The user sets a divider by turning this nut between finger and thumb, often with oily hands. It runs on a No. 4-40 UNC screw and pushes on a loose collar whose flat face is 6.2 mm across; that face is our zero. The thrust is 3 to 6 N in normal use and 60 N at worst.

The screw's axis lies 3.5 mm above the face of a leg, whose edge leans towards the nut as the tool opens. Anything more than 7 mm across must therefore begin at least 2 mm out from zero. The nut may be up to 10 mm long before it uses up the screw's travel. At the far end of the screw it meets a stop with a 3 mm sleeve. Make 4,000 a year.

Fingers want a large rim, but near the leg there is room only for a small hub, so the nut has both. The hub is 6.2 mm across at its face, matching the collar, and waists in to 4.8 mm; its taper aims at 4.2 mm, but the 0.8 mm fillet under the disc fills that corner. The disc is 11 mm across and begins 3.8 mm out, well past the 2 mm asked. It is 3.5 mm thick and diamond-knurled for oily fingers, with small chamfers beside the knurl.

The whole nut is 7.3 mm long, which leaves 2.7 mm of the room unused. The thread runs nearly all that way, over twice its diameter, so the nut does not rock on the screw.

I turn, knurl, drill and tap it from free-cutting steel bar, which suits a small tapped hole. The outer mouth is countersunk to 3.4 mm in a jig; it receives the end of the stop's 3 mm sleeve.

The model, in CadQuery:

```python
"""Nut."""

from math import pi, radians, tan
import cadquery as cq

CHAMFER = 0.3
KNURL_H, KNURL_ANGLE = 0.2, 30
THREAD_D = 2.845
NUT_D, NUT_T, NUT_L, NUT_TEETH, NUT_MOUTH = 11, 3.5, 7.3, 36, 3.4
HUB_D, HUB_RIM, NECK_D, NECK_R = 6.2, 0.5, 4.2, 0.8


def knurl(d, length, teeth):
    """The diamonds of a knurl of diameter d, from z = 0 up."""
    pitch = pi * d / teeth
    rows = round(2 * length * tan(radians(KNURL_ANGLE)) / pitch)
    step = length / rows

    def outline(size):
        return [(size * pitch / 2, 0), (0, size * step), (-size * pitch / 2, 0), (0, -size * step)]

    diamond = (
        cq.Workplane("YZ")
        .workplane(offset=d / 2 - 1.2 * KNURL_H)
        .polyline(outline(0.9))
        .close()
        .workplane(offset=1.2 * KNURL_H)
        .polyline(outline(0.2))
        .close()
        .loft(ruled=True)
        .val()
    )
    return cq.Workplane("XY").newObject(
        [
            diamond.moved(cq.Location((0, 0, row * step), (0, 0, 1), (tooth + row / 2) * 360 / teeth))
            for row in range(1, rows)
            for tooth in range(teeth)
        ]
    )


under, rim = NUT_L - NUT_T, NUT_D / 2 - KNURL_H
nut = (
    cq.Workplane("XZ")
    .polyline([(0, 0), (HUB_D / 2, 0), (HUB_D / 2, HUB_RIM), (NECK_D / 2, under), (rim, under), (rim, NUT_L), (0, NUT_L)])
    .close()
    .revolve(360, (0, 0, 0), (0, 1, 0))
    .edges(cq.selectors.RadiusNthSelector(0))
    .fillet(NECK_R)
    .edges(cq.selectors.RadiusNthSelector(-1))
    .chamfer(CHAMFER - KNURL_H)
    .faces(">Z")
    .workplane()
    .cskHole(THREAD_D, NUT_MOUTH, 90)
    .union(knurl(NUT_D, NUT_T - CHAMFER, NUT_TEETH).translate((0, 0, under + CHAMFER / 2)))
)

result = nut
```
